Design the finger bone between knuckle and middle joint of a prosthetic hand; 1,200 are needed a year.

Datum: knuckle pin, finger straight; x to the tip, z to the back of the hand.

- Knuckle: 2.5 mm pin through a mount 12.3 mm wide. The bone turns 90 degrees toward the palm. When straight, it stops against the mount's face at x 2.7, z 2 to 4.6.
- Middle joint: 2.5 mm pin at x 34.5, through the next bone's hub, 10.4 mm wide, which turns 89 degrees.
- Drive: a link 2 mm thick on a 2 mm pin at (7.4, -8) pulls with up to 625 N.
- A second link, 2.5 mm thick, runs lengthwise through the bone, from (-3.4, -4.2) to (30.5, 3.8).
- A return spring, coiled round the knuckle pin to 6 mm diameter, opens the finger. Its leg pushes up under the bone at x 5, z 3.4, with up to 36 N mm.
- All three pins turn in the neighbours, not in this part.
- Loads: 245 N from a bag handle at x 18; 610 N at the middle pin, along the finger.
- Neighbouring fingers stand 18.4 mm apart.
- Knocks, sweat, bare metal in view.

Two forks, a lengthwise channel and a rounded back are a lot of milling for 1,200 a year. I have the bone investment cast in A356, with slides in the wax mould for the knuckle fork and the channel. One jig then reams all three pin holes, so their distances agree.

The bone is 16 mm wide at the knuckle and 14 mm at the middle joint. The forks have 0.2 mm of play a side, which leaves ears of 1.65 and 1.6 mm. At the middle pin each ear takes 305 N on about 6.2 mm² beside the hole, or 50 MPa.

The drive pin and the middle pin are critical. At the drive pin, bosses of 4.6 mm diameter reach in from both sides to a 3 mm slot, so only 0.5 mm of pin is free beside the link. In shear it bears 625 N / 6.3 mm² = 99 MPa. Bending is harder on it: 312 N a side, 1 mm from the boss, make 312 N mm or 400 MPa. The middle pin fares no better: the second link's slot splits the hub into two cheeks, whose 305 N each act 2.1 mm from the ear and make 640 N mm or 420 MPa. So both must be hardened dowel pins; soft ones would bend.

The pins are pressed in. Oval scoops on the back and shallow dishes in the flanks shape the outside. The scoops are 16.8 mm long, which leaves 1.2 mm of metal at the top corners of the knuckle fork. At 19.2 mm about the same centre, their rear ends would leave only 0.5 mm, too thin to cast soundly.

CAD program (build123d, mm):

```python
"""First segment."""

import math
from build123d import *

FIRST_LENGTH = 34.5
PIVOT_PIN = 2.5
LINK_PIN = 2
PRESS = 0.02
PIVOT_SEAT = PIVOT_PIN - PRESS
LINK_SEAT = LINK_PIN - PRESS
CRANK = (7.4, -8)  # clevis pin in the first segment
LINK_SLOT = 2.8
BOSS_R = 2.3
LEAD_IN = 0.3
MOUNT_WIDTH = 12.3
SHOULDER = 2.7
FIRST_WIDTH, FIRST_NARROW, FIRST_TOP, FIRST_CEILING, FIRST_WEB, FIRST_BACK_END = 16, 14, 5.6, 3.4, 7, 24.5
HUB_WIDTH, SIDE_PLAY = 10.4, 0.2
SCOOP_AT, SCOOP_SIZE = (14.5, 8, 5.6), (8.4, 4.8)  # longer scoops thin the knuckle fork's top corners
DISH_AT, DISH_SIZE, DISH_FLOOR = (17.5, -3.4), (4.6, 2.2), 6.5
SIDE = Plane.XZ
END = Plane.YZ
CUT, KEEP = Mode.SUBTRACT, Mode.INTERSECT


def belt(*wheels):
    """The face inside a line that runs anticlockwise round circles (x, y, r): r < 0 is a hollow, no r a corner."""
    wheels = [(Vector(w[0], w[1]), w[2] if len(w) > 2 else 0) for w in wheels]
    runs = []
    for (a, ra), (b, rb) in zip(wheels, wheels[1:] + wheels[:1]):
        heading = math.atan2((b - a).Y, (b - a).X) + math.asin((ra - rb) / (b - a).length)
        out = Vector(math.sin(heading), -math.cos(heading))
        runs.append((a + out * ra, b + out * rb))
    edges = []
    for (p, q), (following, _) in zip(runs, runs[1:] + runs[:1]):
        edges.append(Edge.make_line(p, q))
        if (following - q).length > 1e-6:
            edges.append(Edge.make_tangent_arc(q, (q - p).normalized(), following))
    return Face(Wire(edges))


def outline(*corners):
    """A polygon (x, y), with a radius on the corners given as (x, y, r)."""
    if sum(a[0] * b[1] - b[0] * a[1] for a, b in zip(corners, corners[1:] + corners[:1])) < 0:
        corners = corners[::-1]
    wheels = []
    for before, here, after in zip(corners[-1:] + corners[:-1], corners, corners[1:] + corners[:1]):
        p, r = Vector(*here[:2]), here[2] if len(here) > 2 else 0
        u, v = (Vector(*before[:2]) - p).normalized(), (Vector(*after[:2]) - p).normalized()
        centre = p + (u + v) * (r / abs(v.cross(u).Z)) if r else p
        wheels.append((centre.X, centre.Y, math.copysign(r, v.cross(u).Z)))
    return belt(*wheels)


def oblong(x0, x1, y0, y1, r=0):
    return outline((x0, y0, r), (x1, y0, r), (x1, y1, r), (x0, y1, r))


def oval(at, half):
    return Pos(*at) * Face(Wire(Edge.make_ellipse(*half)))


def prism(face, plane, start, end):
    """A sketch on a plane, extruded from start to end along the plane's normal."""
    return Solid.extrude(plane.offset(start) * face, plane.z_dir * (end - start))


def across(face, width):
    """A side view, extruded evenly to both sides."""
    return prism(face, SIDE, -width / 2, width / 2)


def rod(d, start, end):
    way = Vector(end) - Vector(start)
    return Solid.make_cylinder(d / 2, way.length, Plane(start, z_dir=way))


def cross_hole(d, at):
    return rod(d, (at[0], -12, at[1]), (at[0], 12, at[1]))


def pin_hole(d, at, width):
    """A cross hole with a lead-in on both faces."""
    half, mouth = width / 2, d + 2 * LEAD_IN
    return along((at[0], 0, at[1]), (0, 1, 0)) * turned((-12, 0), (-12, mouth), (-half, mouth), (LEAD_IN - half, d), (half - LEAD_IN, d), (half, mouth), (12, mouth), (12, 0))


def turned(*profile):
    """A body of revolution about X from corners (x, diameter) or (x, diameter, radius)."""
    return Solid.revolve(outline(*[(p[0], p[1] / 2, *p[2:]) for p in profile]), 360, Axis.X)


def along(at, way):
    """Turns a body of revolution so that its X points that way."""
    return Plane(at, z_dir=way).location * Rot(0, -90, 0)


def first_segment_rooms():
    """The fork round the knuckle mount; and the channel for the links with the fork round the outer segment."""
    knuckle = across(outline((-8, -14), (FIRST_WEB, -14), (FIRST_WEB, 0), (FIRST_WEB - 1, FIRST_CEILING, 0.5), (SHOULDER, FIRST_CEILING), (SHOULDER, 9), (-8, 9)), MOUNT_WIDTH + 2 * SIDE_PLAY)
    knuckle = knuckle.cut(cross_hole(2 * BOSS_R, CRANK))
    slot = across(outline((4, -14), (26, -14), (26, 4.2), (14, 4.2), (FIRST_WEB, 2.6), (4, 2.6)), LINK_SLOT + 0.2)
    hollow = prism(oblong(-4.4, 4.4, -14, -0.4, 1.5), END, 11, 26)
    fork = across(oblong(FIRST_BACK_END, 40, -14, 9), HUB_WIDTH + 2 * SIDE_PLAY)
    return knuckle, slot.fuse(hollow, fork)


def first_segment_casting():
    wide, narrow = FIRST_WIDTH / 2, FIRST_NARROW / 2
    with BuildPart() as scoop:
        with BuildSketch():
            Ellipse(*SCOOP_SIZE)
            split(bisect_by=Plane.XZ)
        revolve(axis=Axis.X)
    with BuildPart() as segment:
        add(across(belt((0, 0, 3.7), (0.6, -7.4, -3), (*CRANK, BOSS_R), (18, -3, 4.5), (26.5, -8, -4), (FIRST_LENGTH, 0, 3.2), (27.5, 5.4, -2.8),
                        (FIRST_BACK_END, FIRST_TOP + 0.5), (SHOULDER + 0.5, FIRST_TOP + 0.5)), FIRST_WIDTH + 2))
        crown = [END.offset(x) * outline((-half, -11), (half, -11), (half, FIRST_TOP, 3.6), (-half, FIRST_TOP, 3.6)).outer_wire()
                 for x, half in ((-5, wide), (9.5, wide), (21, narrow), (39, narrow))]
        add(Solid.make_loft(crown, ruled=True), mode=KEEP)
        add([Pos(SCOOP_AT[0], side * SCOOP_AT[1], SCOOP_AT[2]) * Rot(-90, 0, 0) * scoop.part for side in (-1, 1)], mode=CUT)
        add([prism(oval(DISH_AT, DISH_SIZE), SIDE, side * DISH_FLOOR, side * 9) for side in (-1, 1)], mode=CUT)
        for room in first_segment_rooms():
            add(room, mode=CUT)
    return segment.part


with BuildPart() as segment:
    add(first_segment_casting())
    add([pin_hole(PIVOT_SEAT, (0, 0), FIRST_WIDTH), pin_hole(PIVOT_SEAT, (FIRST_LENGTH, 0), FIRST_NARROW), pin_hole(LINK_SEAT, CRANK, FIRST_WIDTH)], mode=CUT)

result = segment.part
```
